This is the fixed half of a hand-clamped tilt joint for an arm. The pivot axis is the datum, and angles run anticlockwise from the beam's direction, seen from the front.

- It stands on a flat beam top, 20 mm wide, 16.5 mm below the axis. Two M5 screws sit on the beam's centreline, 15 mm either side of the axis.
- Its front face lies 9.5 mm in front of that centreline.
- A pivot bush is pressed in from the front. Its 10.04 mm seat reaches 3.8 mm back.
- The arm turns behind, between 4 and 10 mm from the front face, with an end radius of 7 mm.
- An M5 clamp stud in the arm, 15 mm from the axis, travels from 55 to 175 degrees and must stop there. It squeezes the bracket between two 12 mm friction washers.
- Loads: 730 N squeeze; 8.8 Nm about the axis; a 30 N knock square to the front face, 277 mm above the axis.
- 2,000 a year, dry rooms.

The stud needs a curved path with a flat friction face on both sides, and the foot needs a face at right angles. One piece of 3 mm S355MC sheet gives both: laser-cut, bent once at a 2 mm inside radius, then zinc-plated. The two foot holes are drilled after bending: their edges lie only 1.75 mm from the bend, which would pull them oval. A casting would need tooling and machined faces.

The washers reach 15 + 6 = 21 mm from the axis, so the outline has a 22 mm radius and is 44 mm wide. The slot is 5.5 mm wide for the M5 stud, and its ends are the stops. It leaves 7.25 mm of steel to the bush seat and 4.25 mm to the rim.

The 10 mm hole is reamed for the press fit and lightly countersunk as a lead. The foot runs back under the arm and stays 6.5 mm below its end, which leaves room for low screw heads. The knock puts 30 N x 277 mm on 44 mm³ at the pivot hole, about 190 MPa. DC01 can yield from 140, about 50 MPa too little, so a full knock could bend a bracket made of it. S355MC yields from 355, about 1.9 times the stress, and takes the same bend.

CAD program (CadQuery, mm):

```python
"""Sector bracket, bent from S355MC sheet."""

import math

import cadquery as cq

SECTOR_R, SECTOR_T, SECTOR_H, SECTOR_BEND = 22, 3, 16.5, 2
SECTOR_FOOT, SECTOR_FOOT_R, SECTOR_FRONT = 20, 5, 9.5
SECTOR_PITCH = 30
ARC_R, ARC_W = 15, 5.5
LOWER_ARC = (55, 175)
BUSH_SEAT_D = 10
BREAK = 0.3
M5_CLEAR = 5.5
FOOT_SCREWS = (-SECTOR_PITCH / 2, SECTOR_PITCH / 2)


def polar(radius, angle, centre=(0, 0)):
    """The point at a radius and an angle in degrees about a centre."""
    a = math.radians(angle)
    return (centre[0] + radius * math.cos(a), centre[1] + radius * math.sin(a))


def bend_section(plane, inner, thick):
    """A quarter ring about the plane's origin, in the second quadrant."""
    outer = inner + thick
    return (
        plane.moveTo(0, inner)
        .lineTo(0, outer)
        .threePointArc(polar(outer, 135), (-outer, 0))
        .lineTo(-inner, 0)
        .threePointArc(polar(inner, 135), (0, inner))
        .close()
    )


start, end = LOWER_ARC
middle = (start + end) / 2
slot_in, slot_out = ARC_R - ARC_W / 2, ARC_R + ARC_W / 2

outer = SECTOR_BEND + SECTOR_T

plate = (
    cq.Workplane("XY")
    .moveTo(SECTOR_R, 0)
    .threePointArc((0, SECTOR_R), (-SECTOR_R, 0))
    .lineTo(-SECTOR_R, outer - SECTOR_H)
    .lineTo(SECTOR_R, outer - SECTOR_H)
    .close()
    .moveTo(*polar(slot_out, start))
    .threePointArc(polar(slot_out, middle), polar(slot_out, end))
    .threePointArc(polar(ARC_W / 2, end + 90, polar(ARC_R, end)), polar(slot_in, end))
    .threePointArc(polar(slot_in, middle), polar(slot_in, start))
    .threePointArc(polar(ARC_W / 2, start - 90, polar(ARC_R, start)), polar(slot_out, start))
    .close()
    .extrude(-SECTOR_T)
    .faces(">Z")
    .workplane(origin=(0, 0, 0))
    .cskHole(BUSH_SEAT_D, BUSH_SEAT_D + 2 * BREAK, 90)  # reamed for the arm bush
)

bend = bend_section(
    cq.Workplane("YZ", origin=(0, outer - SECTOR_H, -outer)), SECTOR_BEND, SECTOR_T
).extrude(SECTOR_R, both=True)

foot = (
    cq.Workplane("XZ", origin=(0, -SECTOR_H, 0))
    .moveTo(0, -(outer + SECTOR_FOOT) / 2)
    .rect(2 * SECTOR_R, SECTOR_FOOT - outer)
    .pushPoints([(x, -SECTOR_FRONT) for x in FOOT_SCREWS])
    .circle(M5_CLEAR / 2)
    .extrude(-SECTOR_T)
    .edges("|Y")
    .edges("<Z")
    .fillet(SECTOR_FOOT_R)
)

result = plate.union(bend).union(foot)
```
